Two spur trains run in grease in front of a flat motor plate and need a closed case. Depths are forward from the plate, positions from the roll axis.

- Wheels on the axis: tip diameter 60, at 2 to 14 and 20 to 32.
- Idlers: tip 48, 51 out, 27° either side of straight down. Their 10 mm pins end at 40.
- Pinions: tip 36, 90 out on the same lines.
- Roll shaft leaves forward at 2,400 rpm: bearing 35 × 47 × 7 at 39 to 46, then a seal 37 × 47 × 4.
- A fixed guard tube plugs in round the shaft, spigot 54, its end at 53.
- Plate threads M5: (±64, −40), (±45, 16), (0, −98), (0, 46). Dowels 5 mm: (±57, −4).
- Plate's grease holes, one to fill and one to drain, with plugs M10 × 1: (±50, −26). Each needs an open way into the gear rooms.
- The case passes an opening that reaches 124 below and 80 above the axis.
- Tooth forces under 300 N. No grease may escape. 400 a year.

Tooth forces are small, so weight and tightness decide: an aluminium case, sand cast over a core. It is 43 mm deep with a 9 mm floor, and follows the gears' outline from 111 mm below the axis to 56 above, inside the opening. Only the gear rooms and the ways to the grease holes are hollow: the side wall is 3.3 mm at its thinnest, beside the pinions, but up to 33 mm where the dowels sit, so the case is no thin shell and weighs about 1.4 kg. The thick flanks freeze last and can turn porous, so the foundry must feed or chill them, or grease may seep through.

The gear rooms, the bearing seat and the pin holes are all cut from the joint face, so that their centres agree. The rooms leave 4 mm round each gear's teeth. An 18 mm recess, 14 mm deep, opens each grease hole into an idler's room.

The pin holes are blind, with a boss outside each, so grease cannot creep out along the pins. A 64 mm nose carries the seal and, in front of it, a 12 mm deep seat for the guard tube. A snap-ring groove holds the bearing.

One dowel sits in a reamed hole and places the case. The other sits in a slot 1 mm longer than wide and only stops it turning, so the dowels' distance needs no tight tolerance.

The part in CadQuery (millimetres):

```python
"""Gear case. The plate's face lies at z = 110 and the roll axis at x = 0, y = 140; forward is -z, and up is +y."""

import math
import cadquery as cq

ELBOW_OFFSET = 140
STOCK, DRAFT, LEAD_IN = 3, 1.5, 0.5
PILOT_PLAY = 0.02
END_PLAY = 0.1
DRILL_POINT = 140
M5_CLEAR, M5_COUNTERBORE = 5.5, 10
CLIP_47_GROOVE, CLIP_47_THICK = 48.2, 1.5
B6807_OUTSIDE, B6807_WIDTH = 47, 7
B6900_BORE = 10
CASE_SEAL_OUTSIDE, CASE_SEAL_WIDTH = 47, 4
GEAR_MODULE = 1.5
MOTOR_PINION, SHAFT_WHEEL, TRANSFER = 22, 38, 30  # teeth; small, to keep the teeth under 10 m/s; idlers span the rest
DOWEL_RUN = 1  # how much longer than wide a dowel's slot is


def polar(radius, angle):
    return radius * math.cos(math.radians(angle)), radius * math.sin(math.radians(angle))


def both_sides(*points):
    return [(side * x, y) for x, y in points for side in (1, -1)]


def outline(points, z, inset=0):
    """An anticlockwise outline of (x, y, corner radius), moved inwards by the inset."""
    up = cq.Vector(0, 0, 1)
    arcs = []
    for before, here, after in zip(points[-1:] + points[:-1], points, points[1:] + points[:1]):
        spot = cq.Vector(here[0], here[1], z)
        normal_in = up.cross((spot - cq.Vector(before[0], before[1], z)).normalized())
        normal_out = up.cross((cq.Vector(after[0], after[1], z) - spot).normalized())
        bisector = (normal_in + normal_out).normalized()
        centre = spot + bisector * (here[2] / bisector.dot(normal_in))
        arcs.append([centre - n * (here[2] - inset) for n in (normal_in, bisector, normal_out)])
    edges = []
    for (start, middle, end), following in zip(arcs, arcs[1:] + arcs[:1]):
        edges.append(cq.Edge.makeThreePointArc(start, middle, end))
        edges.append(cq.Edge.makeLine(end, following[0]))
    return cq.Wire.assembleEdges(edges)


def boss(d, z0, z1, at, draft, edge):
    """A round boss that stands forward from z0 to z1, with the far edge rounded."""
    far = d / 2 - (z0 - z1) * math.tan(math.radians(draft))
    cone = cq.Solid.makeCone(d / 2, far, z0 - z1, cq.Vector(*at, z0), cq.Vector(0, 0, -1))
    return cq.Workplane(cone).faces("<Z").edges().fillet(edge)


def spun(profile, at):
    """A (radius, z) outline turned about a z axis."""
    return cq.Workplane("XZ", origin=(*at, 0)).polyline(profile).close().revolve(360, (0, 0), (0, 1))


def drilled(d, at, top, depth):
    tip = top - depth - d / 2 / math.tan(math.radians(DRILL_POINT / 2))
    return spun([(0, tip), (d / 2, top - depth), (d / 2, top), (0, top)], at)


def tip_diameter(teeth):
    return GEAR_MODULE * (teeth + 2)


def shifted(points, at):
    return [(at[0] + x, at[1] + y) for x, y in points]


def centres(teeth, mate):
    return GEAR_MODULE * (teeth + mate) / 2


ELBOW_BACK = 110
ROLL_AT = (0, ELBOW_OFFSET)
IDLER_OUT = centres(SHAFT_WHEEL, TRANSFER)
(ROLL_IDLER_AT, FLANGE_IDLER_AT), (ROLL_MOTOR_AT, FLANGE_MOTOR_AT) = (
    shifted([polar(out, -90 + side * 27) for side in (1, -1)], ROLL_AT) for out in (IDLER_OUT, IDLER_OUT + centres(TRANSFER, MOTOR_PINION)))  # seen from the rear
GEAR_CASE = [(-52, 29, 22), (52, 29, 22), (76, 66, 40), (76, 100, 60), (64, 160, 40), (14, 196, 20), (-14, 196, 20), (-64, 160, 40), (-76, 100, 60), (-76, 66, 40)]
GEAR_CASE_FRONT = 67
GEAR_CASE_FLOOR = 76
GEAR_CASE_HOLES, GEAR_CASE_DOWELS = [*both_sides((64, 100), (45, 156)), (0, 42), (0, 186)], both_sides((57, 136))
FLANGE_PLANE = 96
ROLL_SHAFT_RACE = 64
GEAR_PORTS, GEAR_ROOM = both_sides((50, 114)), 8
CASE_SEAL_SEAT, PIN_SUNK = ROLL_SHAFT_RACE - 2, 6
CASE_SEAL_MOUTH = CASE_SEAL_SEAT - CASE_SEAL_WIDTH - 1
GUARD_SEAT = 54
GUARD_SUNK = 12
GEAR_CASE_NOSE = CASE_SEAL_MOUTH - GUARD_SUNK
REAR_IDLERS = [ROLL_IDLER_AT, FLANGE_IDLER_AT]
GEAR_ROOMS = [(tip_diameter(gear) + GEAR_ROOM, at) for gear, places in ((SHAFT_WHEEL, [ROLL_AT]), (TRANSFER, REAR_IDLERS), (MOTOR_PINION, [ROLL_MOTOR_AT, FLANGE_MOTOR_AT])) for at in places]


def gear_case_outside():
    """With a nose for the roll shaft's bearing, seal and guard, and a boss over each idler pin's blind hole."""
    slope = math.tan(math.radians(1.2))
    front = outline(GEAR_CASE, GEAR_CASE_FRONT, (ELBOW_BACK + STOCK - GEAR_CASE_FRONT) * slope)
    back = outline(GEAR_CASE, ELBOW_BACK, STOCK * slope)
    case = cq.Workplane(cq.Solid.makeLoft([front, back], True)).faces("<Z").edges().fillet(3)
    case = case.union(boss(64, GEAR_CASE_FRONT + 1, GEAR_CASE_NOSE, ROLL_AT, DRAFT, 2))
    for at in REAR_IDLERS:
        case = case.union(boss(22, GEAR_CASE_FRONT + 1, GEAR_CASE_FRONT - 4, at, 10, 2))
    return case


def roll_bore():
    """The seats of the guard, the seal and the bearing with its clip, from the nose to the floor."""
    guard, seal, race, clip = GUARD_SEAT / 2, CASE_SEAL_OUTSIDE / 2, B6807_OUTSIDE / 2, CLIP_47_GROOVE / 2
    groove = ROLL_SHAFT_RACE + B6807_WIDTH
    groove_end = groove + CLIP_47_THICK + END_PLAY
    return spun([
        (0, GEAR_CASE_NOSE),
        (guard + LEAD_IN, GEAR_CASE_NOSE), (guard, GEAR_CASE_NOSE + LEAD_IN), (guard, CASE_SEAL_MOUTH),
        (seal + LEAD_IN, CASE_SEAL_MOUTH), (seal, CASE_SEAL_MOUTH + LEAD_IN), (seal, CASE_SEAL_SEAT),
        (race - 2, CASE_SEAL_SEAT), (race - 2, ROLL_SHAFT_RACE),
        (race, ROLL_SHAFT_RACE), (race, groove),
        (clip, groove), (clip, groove_end),
        (race, groove_end), (race, GEAR_CASE_FLOOR - LEAD_IN), (race + LEAD_IN, GEAR_CASE_FLOOR),
        (0, GEAR_CASE_FLOOR),
    ], ROLL_AT)


case = gear_case_outside()
for d, at in GEAR_ROOMS:
    case = case.cut(cq.Workplane("XY", origin=(*at, GEAR_CASE_FLOOR)).circle(d / 2).extrude(ELBOW_BACK + 1 - GEAR_CASE_FLOOR))
case = case.cut(cq.Workplane("XY", origin=(0, 0, FLANGE_PLANE)).pushPoints(GEAR_PORTS).circle(18 / 2).extrude(ELBOW_BACK + 1 - FLANGE_PLANE))
case = case.cut(roll_bore())
for at in REAR_IDLERS:
    case = case.cut(drilled(B6900_BORE, at, GEAR_CASE_FLOOR, PIN_SUNK + 1.5))

# For a pair of dowels: a reamed hole places the piece, and a slot that points at the hole clocks it, so their distance may scatter.
dowel_hole, dowel_slot = GEAR_CASE_DOWELS
case = case.cut(drilled(5, dowel_hole, ELBOW_BACK, 10))
case = case.cut(cq.Workplane("XY", origin=(*dowel_slot, ELBOW_BACK)).slot2D(5 + DOWEL_RUN, 5 + PILOT_PLAY).extrude(-10))

# The screws enter from the front.
front = cq.Workplane(cq.Plane((0, 0, GEAR_CASE_FRONT), (-1, 0, 0), (0, 0, -1)))
result = (
    case.copyWorkplane(front)
    .pushPoints([(-x, y) for x, y in GEAR_CASE_HOLES])
    .cboreHole(M5_CLEAR, M5_COUNTERBORE, 5.5)
)
```
